The driven link of a robot bolts to this flange, which passes on 12 N m of torque and as much tilt. Depths run rearward from the output face. The link brings six M4 screws, 60° apart, and three 4 mm dowels, 120° apart and midway between screws, all on a 24 mm circle. The flange turns in a bearing of 30 mm bore, 7 mm wide, from 4 mm, whose inner ring may be shouldered up to 33 mm; round it is a 38 mm case bore. A 10 × 4 mm bearing for the motor shaft sits in its centre, also from 4 mm. At 11.05 mm a planet carrier with a 14.5 mm bore seats against it, pulled up by three M2.5 screws at 12.5 mm radius, 120° apart and midway between the dowels. Three 4 mm planet pins stand in line with the dowels, starting at 7.7 mm. Each pin carries 333 N. 20,000 a year.

Threads, dowels and pins all crowd into a 30 mm journal. An M4 thread on the 24 mm circle leaves 1 mm of metal outside it, so I choose 7075-T6. It is turned from bar with both bearing seats and the carrier's pilot in one chucking, then drilled, reamed and tapped from each side and anodised.

Dowel and planet pin share one line. The dowel hole is 5.5 mm deep and the pin's seat starts at 7.7 mm. Between them stays a 2.2 mm ledge with a 3.5 mm hole, so neither can push the other, and air escapes when the pin goes in. The pin seats are 4.02 mm for bonding: a press fit would swell the journal through that 1 mm of wall.

The M4 threads are 7 mm deep. The head is 33 mm across, the full shoulder that the bearing allows. A 14.49 mm pilot, 1.3 mm high, centres the carrier.

CAD program (FreeCAD, mm):

```python
"""Output flange, on its Z axis with +z toward the rear. The output face lies at z = -3, so a depth from that face is z + 3."""

import math
import FreeCAD as App
import Part
from FreeCAD import Vector

EDGE = 0.2  # edge break
LEAD = 0.3  # lead-in of seats and spigots
M2_5 = (2.5, 0.45, 2.05, 2.8)
M4 = (4, 0.7, 3.3, 4.5)
DRILL_POINT = 140
RUN_OUT = 3  # pitches that a blind hole is drilled past its thread
FLANGE_D = 33
FLANGE_Z = -3
BOLT_CIRCLE = 12
BOLT_ANGLES = [30 + 60 * k for k in range(6)]
BOLT_THREAD_L = 7
RECESS_D = 13
RECESS_H = 2
WINDOW_D = 9
OUTPUT_BEARING = (30, 42, 7)  # 6806-2RS
PILOT_BEARING = (4, 10, 4)  # MR104-2Z
BEARING_Z = 1
BEARING_PRESS = 0.01  # M7 seats of the pressed outer rings
JOURNAL_PRESS = 0.005  # k seats of the pressed inner rings
CLIP_Z = BEARING_Z + OUTPUT_BEARING[2]
PLANET_ANGLES = [60 + 120 * k for k in range(3)]
POST_ANGLES = [120 * k for k in range(3)]
PIN_D = 4
PIN_Z = 4.7
CARRIER_Z = CLIP_Z + 0.05
POST_BORE = 14.5
REGISTER_H = 1.3  # the flange's pilot in the bore of the carrier's three posts
REGISTER_PLAY = 0.01
POST_SCREW_CIRCLE = 12.5
POST_THREAD_L = 6.2
PIN_BOND = 0.02  # in the flange: no press under the output bearing's seat
PIN_DRILL = 3.5  # through: it vents the seats, and leaves the ledges on which pins and dowels stop
DOWEL_HOLE_L = 5.5


def polar(radius, angle):
    return radius * math.cos(math.radians(angle)), radius * math.sin(math.radians(angle))


def around(radius, angles, z=0):
    """Places on a circle, each with its x pointing outward."""
    return [App.Placement(Vector(*polar(radius, a), z), App.Rotation(Vector(0, 0, 1), a)) for a in angles]


def slope(length, angle):
    return length * math.tan(math.radians(angle))


def broken(corners):
    """The (diameter, z) points of a profile whose corners (diameter, z[, chamfer]) have their chamfers cut."""
    points = []
    for k, (d, z, *size) in enumerate(corners):
        for other in (corners[k - 1], corners[(k + 1) % len(corners)]) if size else ():
            share = size[0] / math.hypot((other[0] - d) / 2, other[1] - z)
            points.append((d + (other[0] - d) * share, z + (other[1] - z) * share))
        if not size:
            points.append((d, z))
    return points


def revolved(*corners):
    """The solid turned about Z from corners (diameter, z[, chamfer])."""
    points = [Vector(d / 2, 0, z) for d, z in broken(corners)]
    section = Part.Face(Part.makePolygon(points + points[:1]))
    return section.revolve(Vector(0, 0, 0), Vector(0, 0, 1), 360)


def tapped_hole(thread, length):
    """A countersunk blind tapped hole that runs from z = 0 toward +z and ends in its tap drill's point."""
    d, pitch, drill, _ = thread
    bottom = length + RUN_OUT * pitch
    return revolved((0, 0), (d + EDGE, 0), (d, EDGE / 2), (d, length), (drill, length), (drill, bottom),
                    (0, bottom + slope(drill / 2, 90 - DRILL_POINT / 2)))


def countersunk_hole(d, mouth_d, length):
    """A flat-bottomed hole with a 90 degree countersink that runs from z = 0 toward +z."""
    return revolved((0, 0), (mouth_d, 0), (d, (mouth_d - d) / 2), (d, length), (0, length))


def facing_front(places):
    return [place * App.Placement(Vector(0, 0, 0), App.Rotation(Vector(1, 0, 0), 180)) for place in places]


def at(places, shape):
    return [shape.transformed(place.toMatrix()) for place in places]


PILOT_SEAT_D = PILOT_BEARING[1] - BEARING_PRESS
FLANGE_SEAT_D = OUTPUT_BEARING[0] + JOURNAL_PRESS
REGISTER_D = POST_BORE - REGISTER_PLAY
REGISTER_Z = CARRIER_Z + REGISTER_H
FLANGE_OUTSIDE = [(PILOT_SEAT_D, REGISTER_Z, LEAD), (REGISTER_D, REGISTER_Z, LEAD), (REGISTER_D, CARRIER_Z), (FLANGE_SEAT_D, CARRIER_Z, LEAD), (FLANGE_SEAT_D, BEARING_Z),
                  (FLANGE_D, BEARING_Z, EDGE), (FLANGE_D, FLANGE_Z, EDGE)]
FLANGE_INSIDE = [(RECESS_D, FLANGE_Z, EDGE / 2), (RECESS_D, FLANGE_Z + RECESS_H), (WINDOW_D, FLANGE_Z + RECESS_H, EDGE / 2), (WINDOW_D, BEARING_Z), (PILOT_SEAT_D, BEARING_Z)]

flange = revolved(*FLANGE_OUTSIDE, *FLANGE_INSIDE)
flange = flange.cut(at(around(BOLT_CIRCLE, BOLT_ANGLES, FLANGE_Z), tapped_hole(M4, BOLT_THREAD_L)))

# H7, for the driven link's ISO 8734 dowels
dowel_hole = countersunk_hole(PIN_D, PIN_D + EDGE, DOWEL_HOLE_L)
flange = flange.cut(at(around(BOLT_CIRCLE, PLANET_ANGLES, FLANGE_Z), dowel_hole))

# the planet pins stand on a ledge behind the dowel holes
pin_places = facing_front(around(BOLT_CIRCLE, PLANET_ANGLES, CARRIER_Z))
pin_hole = countersunk_hole(PIN_D + PIN_BOND, PIN_D + 2 * LEAD, CARRIER_Z - PIN_Z)
flange = flange.cut(at(pin_places, pin_hole))
flange = flange.cut(at(pin_places, Part.makeCylinder(PIN_DRILL / 2, CARRIER_Z - FLANGE_Z)))

post_places = facing_front(around(POST_SCREW_CIRCLE, POST_ANGLES, CARRIER_Z))
flange = flange.cut(at(post_places, tapped_hole(M2_5, POST_THREAD_L)))

result = flange
Part.show(result)
```
